A drone's landing leg hangs from a level arm tube. Design the bracket between them, for the two places where the leg turns anticlockwise from the arm's outward direction, seen from above, by 38 degrees.

The tube is 30 mm outside with a 1 mm wall, and has a 3.1 mm hole in its side at the leg's axis. A hinge begins 35 further out. The leg is a hollow shell of two bonded plastic halves, and its top is 24 below the tube's axis. Inside, its pocket is 18.3 by 14.1 with 4.5 corners and 43 deep, the long side in the leg's plane. Below that, three cross ribs at 68, 76 and 84 under the leg's top have openings 12.3 square. Two M4 bolts cross the leg at 10 and 30 below its top.

A hard landing pushes the foot up with 370 N, 163 out from the leg's upper axis. Legs get changed often. Rain, mud; 240 a year.

370 N at 163 mm is 60 N m, and the leg is a split plastic shell that such a moment would prise open near its top. So the bracket reaches deep inside. A tang 18 by 14 fills the pocket for 40 mm, and a stem 12 square carries on for 48 more, through the ribs.

Between the leg's top and the middle rib there are 76 mm, so the ribs push with about 0.8 kN. That bends the stem's root with 29 N m, or about 106 MPa with its rounded corners, which 6061-T6 carries well. A 1 mm chamfer leads the stem in, and two 4.5 cross holes take the bolts, so a leg comes off with them.

The collar is 30 long with 3.45 walls, slit on top and closed by two M3 screws. The turned leg also twists it about the tube with 37 N m. Friction must hold most of that, as the pressed pin bears on only 1 mm of wall, so the grip needs a test. All of it is milled from one block.

The part in OpenSCAD (millimetres):

```openscad
// Left hand leg bracket.

$fn = 96;

eps = 0.01;

CLEAR_3 = 3.4;
CLEAR_4 = 4.5;
LEAD_IN = 0.5;
TUBE_BORE = 30.1;
SOCKET_D = 35;
KEEL_HALF = 6;
KEEL_DEPTH = 7.5;
CLAMP_OFFSET = 3;
CLAMP_SEAT = 5.5;
CLAMP_PITCH = 10;
CLAMP_SPOT = 6.2;
SLIT = 1.5;
PIN_D = 3;
PRESS = 0.02;
LEG_TWIST = 38;
LEG_TOP = -24;
COLLAR_D = 37;
COLLAR_L = 30;
TANG = [18, 14, 40];
TANG_CORNER = 4.5;
LEG_BOLTS = [-34, -54];
// a square stem carries the tang on down the thigh
STEM = 12;
STEM_L = 48;
STEM_CORNER = 2;
STEM_LEAD = 1;
STEM_END = LEG_TOP - TANG[2] - STEM_L;

// The bore for the arm tubes along z, with a lead-in at each end.
module seat(length) {
    r = TUBE_BORE / 2;
    end = length / 2;
    rotate_extrude()
        polygon([
            [0, -end - eps],
            [r + LEAD_IN + eps, -end - eps],
            [r, -end + LEAD_IN],
            [r, end - LEAD_IN],
            [r + LEAD_IN + eps, end + eps],
            [0, end + eps]
        ]);
}

module window(size, radius) {
    offset(r = radius) offset(delta = -radius)
        square(size, center = true);
}

// A circle with tangents out to flat-ended lugs, each [half width, height].
module drawn_out(d, lugs) {
    for (lug = lugs)
        hull() {
            circle(d = d);
            polygon([[0, 0], [lug[0], lug[1]], [-lug[0], lug[1]]]);
        }
}

// Spot face, clearance on the near side of the slit, thread on the far side.
module clamp_holes() {
    for (side = [-1, 1])
        translate([side * CLAMP_PITCH / 2, CLAMP_SEAT, COLLAR_D / 2 + CLAMP_OFFSET]) {
            rotate([-90, 0, 0]) cylinder(d = CLAMP_SPOT, h = SOCKET_D);
            translate([0, eps, 0]) rotate([90, 0, 0]) {
                cylinder(d = CLEAR_3, h = CLAMP_SEAT + eps);
                cylinder(d = 3, h = SOCKET_D + eps);
            }
        }
}

module collar() {
    rotate([90, 0, 90])
        linear_extrude(COLLAR_L, center = true)
            drawn_out(COLLAR_D, [
                [KEEL_HALF, COLLAR_D / 2 + KEEL_DEPTH],
                [COLLAR_L / 2, LEG_TOP]
            ]);
}

module tang() {
    translate([0, 0, LEG_TOP - TANG[2]])
        linear_extrude(TANG[2] + eps)
            window([TANG[0], TANG[1]], TANG_CORNER);
}

// The lower end is chamfered all round.
module stem() {
    corner = STEM / 2 - STEM_CORNER;
    translate([0, 0, STEM_END])
        hull()
            for (x = [-corner, corner], y = [-corner, corner])
                translate([x, y, 0]) {
                    cylinder(r1 = STEM_CORNER - STEM_LEAD, r2 = STEM_CORNER, h = STEM_LEAD);
                    translate([0, 0, STEM_LEAD])
                        cylinder(r = STEM_CORNER, h = STEM_L - STEM_LEAD + eps);
                }
}

difference() {
    union() {
        collar();
        rotate([0, 0, LEG_TWIST]) {
            tang();
            stem();
        }
    }

    rotate([0, 90, 0]) seat(COLLAR_L);

    translate([-COLLAR_L / 2 - eps, -SLIT / 2, 0])
        cube([COLLAR_L + 2 * eps, SLIT, COLLAR_D]);

    clamp_holes();

    rotate([-90, 0, 0]) cylinder(d = PIN_D - PRESS, h = COLLAR_D);

    for (z = LEG_BOLTS)
        translate([0, 0, z])
            rotate([90, 0, LEG_TWIST])
                cylinder(d = CLEAR_4, h = 2 * TANG[1], center = true);
}
```
